This part joins a robot arm to its shoulder shaft. Measure outward along the shaft from the outer face of the last bearing's inner ring, which is 20.4 mm across.

The 15 mm shaft ends at 14.5 mm and has an M5 thread in its end. A 5 x 5 x 12 key lies from 1 to 13 mm and stands 2 mm proud. An 18 mm washer under the end screw clamps everything against the bearing. A circlip leaves a 22.9 mm opening up to 1.4 mm. The fixed housing ends at 4 mm, and a fixed pin beyond it leaves a free circle 39 mm across.

The arm's link is 4 mm thick, with its inner face at 12 mm. It has a 22 mm centre hole and four 4.5 mm holes on a 30 mm circle, 30° either side of its long axis at both ends. The key points along that axis.

A guest's hand on the tray gives 13 N·m and 1.8 kN across the shaft. 100 a year, indoors.

Torque and side load both pass here between shaft and link, and every diameter is concentric, so the hub is turned from 6061-T6 bar. The keyway is then broached.

From the bearing outward, a 19 mm nose bears on the inner ring only. A 22 mm neck passes the circlip's 22.9 mm opening. The flange begins at 5.5 mm, which leaves 1.5 mm to the fixed housing. It is 38 mm across, 0.5 mm clear of the pin all round.

A 21.95 mm register, 3 mm long, centres the link. Its chamfer leaves 2.6 mm to take the 1.8 kN, at about 32 MPa. Four M4 threads run through the 6.5 mm flange and only have to clamp and pass on torque.

The key's side carries 13 N·m / 7.5 mm = 1.7 kN on about 7 x 2 mm, or 124 MPa, which this alloy bears. The hub ends at 15 mm, 0.5 beyond the shaft, so the washer clamps the hub and not the shaft's end.

The part in CadQuery (millimetres):

```python
"""Shoulder hub. Z runs outward along the shaft; the bearing's outer face, the brief's zero, lies at z = 70."""

import math
import cadquery as cq

BREAK = 0.4
SHOULDER_SHAFT = dict(outside=[(12, -25, -8), (18, -8, 3), (15, 3, 84.5)], clip=-23.1)
KEYWAYS = {12: (4, 2.5, 1.8), 15: (5, 3, 2.3)}  # DIN 6885 A, by shaft: width, depth in the shaft, depth in the hub
KEYS = {"Freewheel key": (SHOULDER_SHAFT["outside"][0][0], -15, 12), "Hub key": (SHOULDER_SHAFT["outside"][-1][0], 77, 12)}  # shaft, place, length
SHOULDER_HUB = dict(outside=[(19, 70, 71), (22, 71, 75.5), (38, 75.5, 82), (21.95, 82, 85)], inside=[(15.03, 70, 85)])
HUB_PCD, HUB_SCREWS = 30, (30, 150, 210, 330)


def sin(degrees):
    return math.sin(math.radians(degrees))


def cos(degrees):
    return math.cos(math.radians(degrees))


def polar(radius, degrees):
    return radius * cos(degrees), radius * sin(degrees)


def ring_of(diameter, turns):
    return [polar(diameter / 2, turn) for turn in turns]


def contour(steps, inside=False):
    """The (radius, z) line of turned steps, with every outer corner broken."""
    way, line = -1 if inside else 1, []
    for k, (d, z0, z1) in enumerate(steps):
        for z, along, other in ((z0, 1, k - 1), (z1, -1, k + 1)):
            proud = not 0 <= other < len(steps) or way * (d - steps[other][0]) > 4 * BREAK
            line += [(d / 2 - way * BREAK, z), (d / 2, z + along * BREAK)][::along] if proud else [(d / 2, z)]
    return line


def turned(sizes):
    """A turned piece, bored through."""
    outside = contour(sizes["outside"])
    inside = contour(sizes["inside"], True)
    return cq.Workplane("XZ").polyline(outside + inside[::-1]).close().revolve(360, (0, 0), (0, 1))


def hub_keyway(d):
    wide, _, deep = KEYWAYS[d]
    return cq.Workplane("XY").box(d / 2 + deep, wide, 200, centered=(False, True, True))


flange_start, flange_end = SHOULDER_HUB["outside"][2][1:]
screw_holes = (
    cq.Workplane("XY", origin=(0, 0, flange_start))
    .pushPoints(ring_of(HUB_PCD, HUB_SCREWS))
    .circle(4 / 2)
    .extrude(flange_end - flange_start)
)

hub = turned(SHOULDER_HUB).cut(hub_keyway(KEYS["Hub key"][0])).cut(screw_holes)

result = hub
```
